A spin-on oil filter hangs on the back of a rotary vane vacuum pump and needs a hollow nipple that carries it and leads clean oil, an estimated 0.8 litres a minute at about 80 °C, back into a cast aluminium cover. Measured from the cover's seat face, a 3/4-16 UNF thread goes 24.5 mm deep, a 4 mm oil way enters it from the side with its centre 25 mm down, and two 8 mm holes, 22 mm from the axis, feed the filter. The filter seals on the same face with a 71 mm ring, is hollow over 62 mm diameter for the first 7 mm, then has a 3/4-16 UNF thread up to 20 mm; tank pressure of 0.6 bar pushes it off with 0.06 MPa × 3,960 mm² = 240 N, and the nipple must stay put when the filter is changed, on 1,500 pumps a year.

The nipple has to hold the filter, pass its oil and stay in the cover. I turn it from 22 mm hexagon bar in free-cutting steel, so the hexagon needs no milling.

- **Hexagon.** It is 4 mm high and tightens against the cover's face. It fits inside the filter's 7 mm hollow, and its corners, 12.7 mm from the axis, stay clear of the feed holes, which start at 18 mm.
- **Cover end.** It is 22 mm long. The side oil way begins 23 mm down, so the nipple's end leaves it open by 1 mm. Medium thread locker on this thread keeps the nipple in the cover when the filter is unscrewed; the filter end gets none.
- **Filter end.** It is 16 mm long and ends level with the filter's thread, 20 mm above the seat.
- **Reliefs.** A 3 mm groove beside the hexagon lets each thread run out and the shoulder seat flat.
- **Bore.** 12 mm leaves a 2.35 mm wall at the 16.7 mm reliefs. The filter's push gives 240 N / 106 mm² = 2.3 MPa there.

CAD program (build123d, mm):

```python
"""Filter nipple."""

from math import copysign, cos, radians, sin, sqrt
from build123d import *

Z = Vector(0, 0, 1)


def polar(r, angle, about=(0, 0)):
    return about[0] + r * cos(radians(angle)), about[1] + r * sin(radians(angle))


def level(z, points=((0, 0),)):
    return [(x, y, z) for x, y in points]


FILTER_THREAD = (19.05, 1.588)
NIPPLE_AF = 22
NIPPLE_HEX = 4
NIPPLE_ROOT = 22
NIPPLE_END = 16
NIPPLE_BORE = 12


def rod(d, z0, z1, mode=Mode.ADD):
    with Locations((0, 0, (z0 + z1) / 2)):
        Cylinder(d / 2, abs(z1 - z0), mode=mode)


def hexagon(af, z0, z1, mode=Mode.ADD):
    add(Solid.extrude(Face(Wire.make_polygon(level(z0, [polar(af / sqrt(3), 60 * k) for k in range(6)]))), Z * (z1 - z0)), mode=mode)


def relief(size):
    """Diameter and width of the groove in which a thread runs out."""
    return round(size[0] - 1.5 * size[1], 1), round(4 * size[1]) / 2


def stud(size, shoulder, tip):
    d, w = relief(size)
    rod(d, shoulder, tip)
    with BuildPart() as threaded:
        rod(size[0], shoulder + copysign(w, tip - shoulder), tip)
        chamfer(flat_at(threaded, tip).edges(), (size[0] - d) / 2)
    add(threaded.part)


def flat_at(part, z):
    return part.faces().filter_by(Plane.XY).filter_by_position(Axis.Z, z - 0.01, z + 0.01).sort_by(SortBy.AREA)[-1]


with BuildPart() as p:
    hexagon(NIPPLE_AF, 0, NIPPLE_HEX)
    stud(FILTER_THREAD, 0, -NIPPLE_ROOT)
    stud(FILTER_THREAD, NIPPLE_HEX, NIPPLE_HEX + NIPPLE_END)  # 3/4-16 UNF for the spin-on filter
    Hole(NIPPLE_BORE / 2)

result = p.part
```
